We need the cross member that carries the left and right wheel gearbox at one end of a robot; 20 a year.

Zero is the axle height on the centre line. The box has 5 mm side walls of 5052, outer faces 284 mm apart, lower edges at +18. They may be slotted up to +57. The deck's underside is at +96.

Each gearbox bolts its rear face to the member with four M8 screws, at 170 and 212 mm from centre, heights -33 and +58. That face spans 157 to 225 mm from centre and -48 to +80 in height. The tyre's inner side is at 236 mm. Gussets will join the member to the walls at +118 and +24.

At worst a wheel pushes up with 1,020 N, 291 mm out and 58 mm ahead of the face, and outward with 510 N, 165 mm below the axle. Drive torque peaks at 45 N m. Nothing may hang below the gearboxes.

Two separate brackets would hand each wheel's moment to a thin wall. One plate through both walls lets left and right balance each other, so I cut a single piece, 450 mm long, from 8 mm 5052.

It crosses the walls in half-laps. The walls are slotted from below up to +57, and the plate has 5.2 mm slots from above down to the same height. It goes in from underneath and locates itself for welding. Between the walls it fills the height from their lower edge to the deck.

The narrowest metal runs aslant, from the foot of the slot to the rounded corner at the wall's lower edge: 42 mm. Alone it would see (1,020 × 161 + 510 × 202) / (8 × 42² / 6) = 114 MPa, far over the 65 MPa or so that 5052 keeps beside a weld. So the walls must carry load across the slots: from +57 up, weld the plate to both faces of each wall, with 5 mm fillets on both sides of the plate over the whole height. The joint is then 100 mm high and, taken as 7 mm of throat throughout, sees (1,020 × 154 + 510 × 211) / (7 × 100² / 6) = 23 MPa. The 78 mm between the walls sees (1,020 × 170 + 510 × 222) / (8 × 78² / 6) = 35 MPa. Both are under the 65. The gussets take the twist from the offset wheel load and the drive torque.

The ends stop with the gearbox, 225 mm out and 48 mm down, so the tyre keeps 11 mm and no ground clearance is lost. The holes are 9 mm.

CAD program (build123d, mm):

```python
"""Motor plate, drawn flat: x runs across the robot from its centre line, y up from the ground. The axle, the brief's zero, is at y = 173."""

from build123d import *

PLATE = 5
SLOT_PLAY = 0.2
CLEAR = {3: 3.2, 4: 4.5, 6: 6.6, 8: 9, 10: 11, 12: 13}
BOX_HALF = 142
BOX_BOTTOM = 191
INSIDE = BOX_HALF - PLATE
DECK_TOP = 274
HALF_LAP_Z = 230
TYRE_R = 165
AXLE_DROP = 8  # the middle wheels stand lower and take most of the weight, so that the corner tyres scrub lightly in a turn
AXLE_Z = TYRE_R + AXLE_DROP  # under load the middle tyres flatten by the drop and all six touch
MOTOR_Y = 191
CASE_R = 48
CASE_HALF = 34
MOUNT_T = 8
MOUNT_TOP = 291
MOUNT_HALF = 225
MOUNT_HOLES = [(y, z) for y in (-21, 21) for z in (-33, 58)]
SIDES = (-1, 1)


def outline(*corners):
    """A sketch through corners (x, y) or (x, y, radius)."""
    points = [c[:2] for c in corners]
    area = sum(a[0] * b[1] - a[1] * b[0] for a, b in zip(points, points[1:] + points[:1]))
    with BuildSketch() as sketch:
        Polygon(*(points if area > 0 else points[::-1]), align=None)
        for x, y, radius in (c for c in corners if len(c) == 3):
            fillet(sketch.vertices().sort_by_distance((x, y, 0))[0], radius)
    return sketch.sketch


def both_sides(*corners):
    """The corners of one half, followed by their mirror images about x = 0."""
    return [*corners, *((-c[0], *c[1:]) for c in corners[::-1] if c[0])]


def holes(places, d):
    with Locations(*places):
        Circle(d / 2, mode=Mode.SUBTRACT)


axle_z = AXLE_Z

foot, slot_in, slot_out = axle_z - CASE_R, INSIDE - SLOT_PLAY / 2, BOX_HALF + SLOT_PLAY / 2
with BuildPart() as plate:
    with BuildSketch():
        add(outline(*both_sides((INSIDE - 10, BOX_BOTTOM, 10), (MOTOR_Y - CASE_HALF, foot, 8), (MOUNT_HALF, foot, 8), (MOUNT_HALF, MOUNT_TOP), (slot_out, MOUNT_TOP),
                                (slot_out, HALF_LAP_Z), (slot_in, HALF_LAP_Z), (slot_in, DECK_TOP - PLATE))))
        holes([(s * MOTOR_Y + y, axle_z + z) for s in SIDES for y, z in MOUNT_HOLES], CLEAR[8])
    extrude(amount=MOUNT_T)

result = plate.part
```
